This upright wall closes the front of a stacker truck's chassis, between the rider's well and the mast; 150 are needed a year. Measured from the truck's centre plane (x) and the ground (z), it stands on a floor plate at z = 126 mm, carries a dash shelf at z = 1,037, and holds a valve block by M8 screws at x = -35 and 95, z = 600, whose lowering screw at x = 30 must be reached from behind. It also takes M6 guard posts at x = ±222, z = 400 and 850, M6 hose clamps at x = ±343, z = 815, and a 50 x 80 mm cable grommet centred on x = 182, z = 740. Side covers end flush at x = ±450: 4.76 mm plate with M6 screws at z = 200, 500 and 790, then 1.9 mm sheet from z = 845, with screws at 880 and 985; above z = 1,014 only ±440 is free, and at x = ±410, z = 700 a lug pulls forward with up to 11.9 kN, 41 mm outside an upright that stiffens the wall.

One flat plate can carry everything here, so I laser cut it from 12.7 mm S235 and weld it to the floor plate. The thickness lets the side covers screw straight into its edges: an M6 thread leaves about 3 mm of steel on each side. Each lug bends it with 11.9 kN x 41 mm = 488 N m, about 140 MPa over 130 mm of height.

The edges are stepped to suit the two covers. Up to z = 845 the wall is 445.2 mm to each side, behind the 4.76 mm plate. Above that it is 448.1 mm, behind the 1.9 mm sheet. Both covers then end at 450 mm. From z = 1,014 it narrows to 425 mm, inside the free width, and its top edge carries the shelf.

An 18 mm hole between the valve screws lets a key reach the lowering screw. The grommet's window has 12 mm corner radii. All screw holes are tapped, so no nuts are needed behind the wall.

The model, in CadQuery:

```python
"""Front wall."""

import cadquery as cq

T_THIN = 1.9
T_STRAP = 4.76
T_PAD = 6.35
T_WALL = 12.7
T_SLAB = 76.2
SIDES = (-1, 1)  # left, right
HALF_W, UNDERSIDE = 450, 50
FLOOR = UNDERSIDE + T_SLAB
BASE_HALF = HALF_W - T_STRAP
FRONT_Y = 1013
DUCT_WINDOW = ((157, 207), (700, 780))  # x, z: window for the cable grommet
DUCT_R = 12
OVERRIDE_HOLE = 18
FORM_WALL = 3
CONSOLE_Z = (370, 1016)
DASH_TOP = 1046
DASH_UNDER = DASH_TOP - FORM_WALL
POST_NOTCH = (1122, 843)
POST_SCREWS, TAB_SCREWS = (200, 500, 790), (880, 985)  # z
GUARD_POSTS = [(s * 222, z) for s in SIDES for z in (400, 850)]
HOSE_CLAMP = (343, 815)
VALVE_AT, VALVE_FEET = (30, 600), [(-65, 0), (65, 0)]


def both(half):
    """A symmetric outline from its right half."""
    return [*half, *[(-u, v) for u, v in reversed(half)]]


def mirrored(spots):
    return [(s * u, v) for s in SIDES for u, v in spots]


def shifted(spots, at):
    return [(at[0] + u, at[1] + v) for u, v in spots]


tab, top = HALF_W - T_THIN, DASH_UNDER - T_PAD
(x0, x1), (z0, z1) = DUCT_WINDOW
window = (
    cq.Workplane("XZ", origin=(0, FRONT_Y, 0))
    .center((x0 + x1) / 2, (z0 + z1) / 2)
    .rect(x1 - x0, z1 - z0)
    .extrude(-T_WALL)
    .edges("|Y")
    .fillet(DUCT_R)
)

part = (
    cq.Workplane("XZ", origin=(0, FRONT_Y, 0))
    .polyline(both([
        (BASE_HALF, FLOOR),
        (BASE_HALF, POST_NOTCH[1] + 2),
        (tab, POST_NOTCH[1] + 2),
        (tab, CONSOLE_Z[1] - 2),
        (425, CONSOLE_Z[1] - 2),
        (425, top),
    ]))
    .close()
    .extrude(-T_WALL)
    .cut(window)
    .pushPoints([VALVE_AT])
    .hole(OVERRIDE_HOLE)  # for the key that lowers the forks without power
    .pushPoints(shifted(VALVE_FEET, VALVE_AT))
    .hole(8)
    .pushPoints(GUARD_POSTS + mirrored([HOSE_CLAMP]))
    .hole(6)
)

for s in SIDES:
    for edge, depth, screws in ((BASE_HALF, 18, POST_SCREWS), (tab, 16, TAB_SCREWS)):
        part = part.cut(
            cq.Workplane("YZ", origin=(s * edge, 0, 0))
            .pushPoints([(FRONT_Y + T_WALL / 2, z) for z in screws])
            .circle(6 / 2)
            .extrude(-s * depth)
        )

result = part
```
